A robot's long horizontal beam hangs on a lifting carriage, 50 mm in front of it. This block fills the gap. Two carry the beam; a third, further along, holds a light guide plate at the same distance.

Datum: the middle of the block's place on the beam's back, which is 100 mm high.
- The beam has M8 threads 15 mm to each side, 25 mm up and down. The screws come through from the carriage.
- An 8 mm dowel crosses the gap, 25 mm above the datum. Beam and block hang on it while the screws go in.
- One 4 mm sensor lead must pass along the gap, through all three blocks.
- A cable tray lies level with the beam's top and is held by an M4 screw, 30 mm from the beam.
- Worst load on one block: 4 kN down and 600 N m tilting the beam forward.
- 360 a year.

Tilt governs, so the block uses the beam's full height: 100 mm high, 56 mm wide and 50 mm thick. At the carriage's face the 4 kN, acting 50 mm out, adds 200 N m to the 600. With the screws 50 mm apart in height, 800 N m puts about 16 kN on a pair, 8 kN on each M8. Their preload, about 17 kN in class 8.8, is more than twice that, so the faces stay shut, and friction between them carries the 4 kN.

It is milled from a block of 6061-T6, because the two large faces must be flat and parallel; any error there tilts the beam. Four 9 mm holes pass the screws. The dowel's hole is 8.02 mm, a slide fit, so the block can be pushed on by hand and hangs by itself.

A 20 mm hole runs lengthwise through the middle for the lead. It passes 10.5 mm from the screw holes, where bending is least. The top face is level with the beam and has the tray's M4 thread. All three places take the same piece; the third leaves its dowel hole empty.

The part in build123d (millimetres):

```python
"""Beam spacer."""

import math
from itertools import product as combinations
from build123d import *

X, Y, Z = Vector(1, 0, 0), Vector(0, 1, 0), Vector(0, 0, 1)
CUT = Mode.SUBTRACT
PITCH = {3: 0.5, 4: 0.7, 5: 0.8, 6: 1, 8: 1.25, 10: 1.5, 12: 1.75, 16: 2}
CLEAR = {3: 3.4, 4: 4.5, 5: 5.5, 6: 6.6, 8: 9, 10: 11, 12: 13.5}
DOWEL_D, DOWEL_FIT = 8, 0.02  # a dowel's holes are reamed so much under size in one piece, and over size in the other
GUIDE = {25: dict(w=23, h=22, m=6, hole=7, cbore=11, seat=13, bw=48, bl=84, bh=40, gap=5.5, along=35, across=35, deep=8),
         20: dict(w=20, h=17.5, m=5, hole=6, cbore=9.5, seat=9, bw=44, bl=77.5, bh=30, gap=4.6, along=36, across=32, deep=6)}
PAD_H = 10
COLUMN_FRONT = -150
CARRIAGE_BACK = COLUMN_FRONT - PAD_H - GUIDE[25]["bh"]
CARRIAGE_T = 20
CARRIAGE_FRONT = CARRIAGE_BACK - CARRIAGE_T
BEAM_X = -325
BEAM_W = 110
BEAM_H = 100
BEAM_BACK = BEAM_X + BEAM_W / 2
SPACER_W = 56
SPACER_BOLTS = (15, 25)
SPACER_T = CARRIAGE_FRONT - BEAM_BACK
Y_CHAIN_X = -240


def place(origin, up=Z, x=None):
    return Location(Plane(origin, x_dir=x or (Y if abs(up.X) > 0.9 else X), z_dir=up))


def grid(xs, ys, zs):
    return [Vector(p) for p in combinations(*(v if isinstance(v, (tuple, list)) else (v,) for v in (xs, ys, zs)))]


def pair(half, middle=0):
    return (middle - half, middle + half)


def seats(points, up, frame=Location()):
    return [frame * place(p, up) for p in points]


def block(xs, ys, zs, mode=Mode.ADD):
    with Locations((sum(xs) / 2, sum(ys) / 2, sum(zs) / 2)):
        Box(abs(xs[1] - xs[0]), abs(ys[1] - ys[0]), abs(zs[1] - zs[0]), mode=mode)


def rod(points, way, d, length, mode=Mode.ADD):
    with Locations(*seats(points, way)):
        Cylinder(d / 2, length, align=(Align.CENTER, Align.CENTER, Align.MIN), mode=mode)


def cone(points, way, d, to_d, length, mode=Mode.ADD):
    with Locations(*seats(points, way)):
        Cone(d / 2, to_d / 2, length, align=(Align.CENTER, Align.CENTER, Align.MIN), mode=mode)


def holes(points, face, d, depth):
    """Holes that start at the points, in a face that looks along face."""
    rod(points, -face, d, depth, CUT)


def tapped(points, face, m, depth):
    """Blind tapped holes: the core drill goes three pitches past the thread."""
    core, drilled = m - PITCH[m], depth + 3 * PITCH[m]
    holes(points, face, m, depth)
    holes(points, face, core, drilled)
    cone([p - face * drilled for p in points], -face, core, 0, core / 2 / math.tan(math.radians(59)), CUT)


SPACER_HOLES = grid(SPACER_T, pair(SPACER_BOLTS[0]), pair(SPACER_BOLTS[1]))
SPACER_DOWEL = Vector(0, 0, SPACER_BOLTS[1])
TRAY_TAP = Vector(Y_CHAIN_X - BEAM_BACK, 0, 0)

with BuildPart() as spacer:
    block((0, SPACER_T), pair(SPACER_W / 2), pair(BEAM_H / 2))
    holes(SPACER_HOLES, X, CLEAR[8], SPACER_T)
    holes([SPACER_DOWEL], -X, DOWEL_D + DOWEL_FIT, SPACER_T)
    holes(grid(SPACER_T / 2, SPACER_W / 2, 0), Y, 20, SPACER_W)  # sensor lead
    tapped([TRAY_TAP + Z * BEAM_H / 2], Z, 4, 9)

result = spacer.part
```
